- Carries motor rotor and propeller in an underwater thruster, at 3,700 rpm, both ways.
- Distances from the nose end:
  - ball bearing, bore 8 mm, 0 to 7
  - rotor, bore 12 mm, bonded, 19 to 83; key 4 x 4 x 20 centred at 51
  - two ball bearings, bore 12 mm, 96 to 112, which take the thrust
  - two lip seals for a 10 mm shaft, 116 to 135
  - drive dog, from 161: a 20 degree cone narrows its bore from 9.96 to 8 mm; two opposed M5 set screws at 166.5
  - propeller, bore 8 mm, 173 to 202
  - M8 nut from 202, threaded 12.5 mm deep
- Rotor and nose bearing go on from the nose, the rest from the tail.
- Loads: 700 N either way, 4.5 N m, and 4.4 kN from the nut.
- Sea water from the outer seal on. 500 a year.

The steps follow the assembly. A 15 mm collar between rotor and thrust bearings stops both, and from there the seats step down toward each end, so every piece slides over the smaller seats. Circlips in 11.5 mm grooves hold rotor and bearings. At 700 N the bearings' groove sees 700/9.2 = 76 MPa.

Sea water calls for 316, which is soft under a seal's lip. The track is ground to 9.96 mm, and hard chrome brings it to 10 mm. There 4.5 N m gives 23 MPa of shear.

The 20 degree cone down to the 8 mm seat centres and drives the dog, and it also leads the seals on. Two flats, 6 mm apart and 6 mm long, are longer than the set screws are wide, since the cone decides where the dog stops. The M8 thread starts 1 mm inside the hub, so the nut clamps before it runs out of thread.

It is 212.5 mm long, turned and ground on centres. The bearing journals are 0.006 mm over size, for a press fit.

The part in build123d (millimetres):

```python
"""Shaft, along z, with its nose end at z = -58 and its thread toward +z. Names that end in _Y are places on this z."""

import math
from build123d import *

LEAD = 0.5  # lead-in chamfer
STACK_L, STACK_END_Y = 64, 25
STACK_START_Y = STACK_END_Y - STACK_L
ROTOR_SEAT_D, BOND_GAP = 12, 0.03
KEY_W = 4
KEY_L = 20
KEY_DEPTH = 2.5
KEY_Y = STACK_END_Y - STACK_L / 2
TAIL_BEARING, NOSE_BEARING = (12, 28, 8, 17.1), (8, 22, 7, 12.5)  # 6001 and 608, clearance C3
TAIL_BEARING_Y, NOSE_BEARING_Y = 38, -51  # their faces toward the motor
TAIL_BEARING_END_Y = TAIL_BEARING_Y + 2 * TAIL_BEARING[2]
SEAL_BORE = 10
CLIP_SLOT = 1.1
CLIP_GROOVE_D = 11.5
CLIP_LAND_L = 1.5
ROTOR_CLIP_Y = STACK_START_Y - 0.3  # room for a long stack
HUB_L = 29
HUB_Y = 115
DOG_L = 12
DOG_TAPER = math.tan(math.radians(20))  # the nut draws the dog onto this cone, which is also the seals' lead-in to DIN 3760
SET_SCREW_D = 5
SET_SCREW_Z = 5.5
DOG_Y = HUB_Y - DOG_L
NUT_Y = HUB_Y + HUB_L
JOURNAL_TIGHT, TRACK_PLAY, SEAT_PLAY = 0.006, 0.04, 0.03  # journals k5; the track gains 0.04 of hard chrome
COLLAR_D, NOSE_STEP_D = 15, 11
PROP_SEAT_D = 8
SHAFT_THREAD_L = 10.5
THREAD_RELIEF_D, THREAD_RELIEF_W = 6.3, 2
FLAT_AF, FLAT_L = 6, SET_SCREW_D + 1  # longer than the set screws are wide, since the cone places the dog
SHAFT_START_Y, SHAFT_END_Y = NOSE_BEARING_Y - NOSE_BEARING[2], NUT_Y + SHAFT_THREAD_L
ROTOR_SEAT_START_Y = STACK_START_Y - 4
CENTRE_D = 3  # 60 degree centre holes, for turning and grinding
UP = (Align.CENTER, Align.CENTER, Align.MIN)


def polar(r, degrees):
    return r * math.cos(math.radians(degrees)), r * math.sin(math.radians(degrees))


def turns(count, first=0):
    return [first + 360 * k / count for k in range(count)]


def outward(degrees, r, z=0, lean=0):
    """A place r from the point z on the axis, with its own z pointing away from that point."""
    return Location((0, 0, z), (0, 0, degrees)) * Rot(0, 90 - lean, 0) * Pos(0, 0, r)


def section(outside, inside=()):
    """The half section of a round piece from its outer and inner profile, both listed with z rising."""
    inside = inside or [(0, outside[0][1]), (0, outside[-1][1])]
    at = lambda p: (p[0] / 2, p[1])
    with BuildSketch(Plane.XZ) as half:
        with BuildLine():
            for profile in (outside, inside):
                for a, b in zip(profile, profile[1:]):
                    RadiusArc(at(a), at(b), -b[2]) if len(b) > 2 else Line(at(a), at(b))
            for end in (0, -1):
                if math.dist(at(outside[end]), at(inside[end])) > 1e-6:
                    Line(at(outside[end]), at(inside[end]))
        make_face()
    return half.sketch


def band(d0, d1, z, width):
    """The section of a groove or a plain ring."""
    return section([(d1, z), (d1, z + width)], [(d0, z), (d0, z + width)])


NOSE_JOURNAL_D, TAIL_JOURNAL_D = NOSE_BEARING[0] + JOURNAL_TIGHT, TAIL_BEARING[0] + JOURNAL_TIGHT
TRACK_D, SHAFT_SEAT_D, SHAFT_ROTOR_D = SEAL_BORE - TRACK_PLAY, PROP_SEAT_D - SEAT_PLAY, ROTOR_SEAT_D - BOND_GAP
THREAD_START_Y = NUT_Y - 1  # the nut clamps the hub before it reaches the shoulder
SHAFT_NOSE = [(NOSE_JOURNAL_D - 2 * LEAD, SHAFT_START_Y), (NOSE_JOURNAL_D, SHAFT_START_Y + LEAD), (NOSE_JOURNAL_D, NOSE_BEARING_Y), (NOSE_STEP_D, NOSE_BEARING_Y),
              (NOSE_STEP_D, ROTOR_SEAT_START_Y - LEAD), (SHAFT_ROTOR_D, ROTOR_SEAT_START_Y), (SHAFT_ROTOR_D, STACK_END_Y), (COLLAR_D, STACK_END_Y)]
JOURNAL_END_Y = TAIL_BEARING_END_Y + CLIP_SLOT + CLIP_LAND_L
SHAFT_TAIL = [(COLLAR_D, TAIL_BEARING_Y), (TAIL_JOURNAL_D, TAIL_BEARING_Y), (TAIL_JOURNAL_D, JOURNAL_END_Y - LEAD), (TAIL_JOURNAL_D - 2 * LEAD, JOURNAL_END_Y),
              (TRACK_D, JOURNAL_END_Y), (TRACK_D, DOG_Y), (SHAFT_SEAT_D, DOG_Y + (TRACK_D - SHAFT_SEAT_D) / 2 / DOG_TAPER),
              (SHAFT_SEAT_D, THREAD_START_Y - THREAD_RELIEF_W), (PROP_SEAT_D, THREAD_START_Y), (PROP_SEAT_D, SHAFT_END_Y - 1), (PROP_SEAT_D - 2, SHAFT_END_Y)]
SHAFT_GROOVES = [(CLIP_GROOVE_D, ROTOR_CLIP_Y - CLIP_SLOT, CLIP_SLOT), (CLIP_GROOVE_D, TAIL_BEARING_END_Y, CLIP_SLOT),
                 (THREAD_RELIEF_D, THREAD_START_Y - THREAD_RELIEF_W, THREAD_RELIEF_W)]
FLAT_Y = DOG_Y + SET_SCREW_Z

with BuildPart() as shaft:
    revolve(section(SHAFT_NOSE + SHAFT_TAIL), Axis.Z)
    with Locations(Pos(0, 0, SHAFT_START_Y), Location((0, 0, SHAFT_END_Y), (180, 0, 0))):
        Cone(CENTRE_D / 2, 0, polar(CENTRE_D, 30)[0], align=UP, mode=Mode.SUBTRACT)
    for d, z, width in SHAFT_GROOVES:
        revolve(band(d, COLLAR_D, z, width), Axis.Z, mode=Mode.SUBTRACT)
    with BuildSketch(Plane.YZ.offset(ROTOR_SEAT_D / 2 - KEY_DEPTH)):
        with Locations((0, KEY_Y)):
            SlotOverall(KEY_L, KEY_W, rotation=90)
    extrude(amount=KEY_W, mode=Mode.SUBTRACT)
    with Locations(*[outward(a, FLAT_AF / 2, FLAT_Y) for a in turns(2)]):
        Box(FLAT_L, PROP_SEAT_D, 2, align=UP, mode=Mode.SUBTRACT)

result = shaft.part
```
